Between the skirt and the belt of a driverless vehicle runs a recessed waist, through which safety scanners look out. This part is the waist's wall round one end, from a ledge (height 0) to the belt's floor at 70 mm; 200 are needed a year.

Origin is the vehicle's centre. Belt brackets lie flat on the wall at y = 392 and x = ±232, each held from outside by one M4 screw at 42 mm height: at x = −156, −78, 120 and 176 on the end, at y = 251 and 276 on the +x side, and at y = 251 and 296 on the −x side. The wall ends at y = 241 on both sides. A scanner hood of 96 mm diameter stands at x = 272, y = 398 and must see everything except the quarter towards the vehicle's centre. The wall carries the belt and, at y = 251, the side skirts too, which lie between wall and bracket there.

The faces for the brackets are given, so the corner between them is the real question. A square corner at (232, 392) would lie 40 mm from the scanner's axis, inside its 48 mm radius. I cut the corner with a slanting face from (232, 310) to (190, 392). That passes 76 mm from the axis and leaves 28 mm beside the hood. The end face at y = 392 also stays behind the scanner's line of sight at 398.

One strip of 2 mm DC01, laser cut with four bends, makes the whole wall. The other corner gets the same slant.

Each screw position has a 6 mm hole for the pilot of an M4 weld nut on the inside. The panels can then be unscrewed from outside with nobody reaching behind the wall.

The part in build123d (millimetres):

```python
"""Waist end."""

import math
from functools import cache
from build123d import *

SKIRT_TOP = 134
SKIRT_STEP = 42
SKIRT_WING_Y = 328
SKIRT_T, PANEL_T, BEND_R = 2, 1.5, 2
WAIST_Y, WAIST_FRONT_X = 392, 190
WAIST_X, WAIST_SIDE_Y, WAIST_SEAM_Y, WAIST_TOP = 232, 310, 241, 204
WAIST_SCREW_Z = 176
BELT_X, BELT_Y, BELT_FRONT_X, BELT_SIDE_Y = 296, 434, 151, 281
FIN_T = 2
FIN_OFFSET = 10
FIN_TOP = 266
END_FINS, CAP_FIN_X, CAP_FIN_Y = (-88, 110), 166, 286  # the fins are the belt's brackets; each stands FIN_OFFSET beside its screw
WELD_NUT = {4: (9, 3.5, 6, 0.55), 8: (14, 6.5, 10.5, 0.9)}  # DIN 929: across flats, height, pilot and its height
SKIRT_SIDE_Y = SKIRT_WING_Y - SKIRT_STEP
SKIRT_SEAM_Y = SKIRT_SIDE_Y - 25
WAIST_QUARTER = [(WAIST_X, WAIST_SIDE_Y), (WAIST_FRONT_X, WAIST_Y)]
SIDE_SCREW_Y = (WAIST_SEAM_Y + SKIRT_SEAM_Y) / 2
SIDE_FINS = (-SIDE_SCREW_Y - FIN_OFFSET, SIDE_SCREW_Y - FIN_OFFSET)  # they share the side skirt's screws
CAP_SLANT = FIN_T / 2 + PANEL_T * math.sqrt(2)
FINS = {"End fin": (WAIST_Y, BELT_Y - PANEL_T, FIN_TOP), "Side fin": (WAIST_X + SKIRT_T, BELT_X - PANEL_T, FIN_TOP),
        "Cap end fin": (WAIST_Y, BELT_Y + CAP_FIN_X - BELT_FRONT_X - CAP_SLANT, 0), "Cap side fin": (WAIST_X, BELT_X + CAP_FIN_Y - BELT_SIDE_Y - CAP_SLANT, 0)}
HANGING = (Align.CENTER, Align.CENTER, Align.MAX)


def outline(points, plane=Plane.XY):
    """A closed sketch through (x, y) or (x, y, r): r rounds that corner, and a negative r chamfers it."""
    spots, corners = [Vector(p[0], p[1]) for p in points], []
    for k, here in enumerate(spots):
        r = points[k][2] if len(points[k]) > 2 else 0
        back, on = (spots[k - 1] - here).normalized(), (spots[(k + 1) % len(spots)] - here).normalized()
        half = math.radians(back.get_angle(on)) / 2
        cut = r / math.tan(half) if r > 0 else -r
        crown = here + (back + on).normalized() * (r / math.sin(half) - r) if r > 0 else None
        corners.append((here + back * cut, crown, here + on * cut))
    edges = []
    for (start, crown, end), following in zip(corners, corners[1:] + corners[:1]):
        if crown is not None:
            edges.append(Edge.make_three_point_arc(start, crown, end))
        elif (end - start).length > 1e-6:
            edges.append(Edge.make_line(start, end))
        if (following[0] - end).length > 1e-6:
            edges.append(Edge.make_line(end, following[0]))
    face = Face(Wire(edges))
    return plane * (face if face.normal_at().Z > 0 else -face)


def beside(points, by):
    """The open line through the points, moved to its left."""
    ways = [(Vector(*b[:2]) - Vector(*a[:2])).normalized() for a, b in zip(points, points[1:])]
    lefts = [Vector(-w.Y, w.X) for w in ways]
    moved = [Vector(*p[:2]) + (a + b) * (by / (1 + a.dot(b))) for p, a, b in zip(points, lefts[:1] + lefts, lefts + lefts[-1:])]
    return [(p.X, p.Y) for p in moved]


def bent(points, t, r, plane=Plane.XY):
    """The section of a bent sheet: one face runs through the points, the metal lies to their left; r is the inside radius, or one for each bend."""
    radii = r if isinstance(r, tuple) else (r,) * (len(points) - 2)
    left = [(b[0] - a[0]) * (c[1] - b[1]) > (b[1] - a[1]) * (c[0] - b[0]) for a, b, c in zip(points, points[1:], points[2:])]
    other = beside(points, t)
    near = [points[0], *((*p, q + t * side) for p, q, side in zip(points[1:], radii, left)), points[-1]]
    far = [other[0], *((*p, q + t * (not side)) for p, q, side in zip(other[1:], radii, left)), other[-1]]
    return outline(near + far[::-1], plane)


def half_round(quarter):
    return [*quarter, *((-p[0], *p[1:]) for p in quarter[::-1])]


def facing(at, way, across=None):
    """A place whose z points that way."""
    return Plane(at, across or ((0, 1, 0) if way[0] else (1, 0, 0)), way).location


def holes(points, d, depth=None, at=Location()):
    """Holes into the face at that place: right through, or so deep."""
    with Locations(*(at * Pos(*p) for p in points)):
        Cylinder(d / 2, depth, align=HANGING, mode=Mode.SUBTRACT) if depth else Hole(d / 2)


def end_wall(quarter, seam, height):
    """A wall round the +y end of an outline, from the seam on one side to that on the other."""
    return extrude(bent(half_round([(quarter[0][0], seam), *quarter]), SKIRT_T, BEND_R), height, mode=Mode.PRIVATE)


def fin_places(name, turn, spots):
    """Where the fins of one side stand: y points out of the waist, and the origin lies under the screw."""
    return [Rot(0, 0, turn) * Pos(x + FIN_OFFSET, FINS[name][0]) for x in spots]


def screw_face(fin, out):
    return fin * facing((0, out, WAIST_SCREW_Z), (0, 1, 0))


def waist_screws():
    """The holes for the weld nuts in the waist's end on +y, on its outer face."""
    fins = [*fin_places("End fin", 0, (*END_FINS, -CAP_FIN_X, CAP_FIN_X)), *fin_places("Cap side fin", -90, (SIDE_FINS[0], -CAP_FIN_Y)), *fin_places("Cap side fin", 90, (SIDE_FINS[1], CAP_FIN_Y))]
    return [screw_face(fin, 0) for fin in fins]


@cache
def make_waist_end():
    with BuildPart() as waist:
        add(end_wall(WAIST_QUARTER, WAIST_SEAM_Y, WAIST_TOP - SKIRT_TOP))
        for at in waist_screws():
            holes([(0, 0)], WELD_NUT[4][2], SKIRT_T, Pos(0, 0, -SKIRT_TOP) * at)
    return waist.part


result = make_waist_end()
```
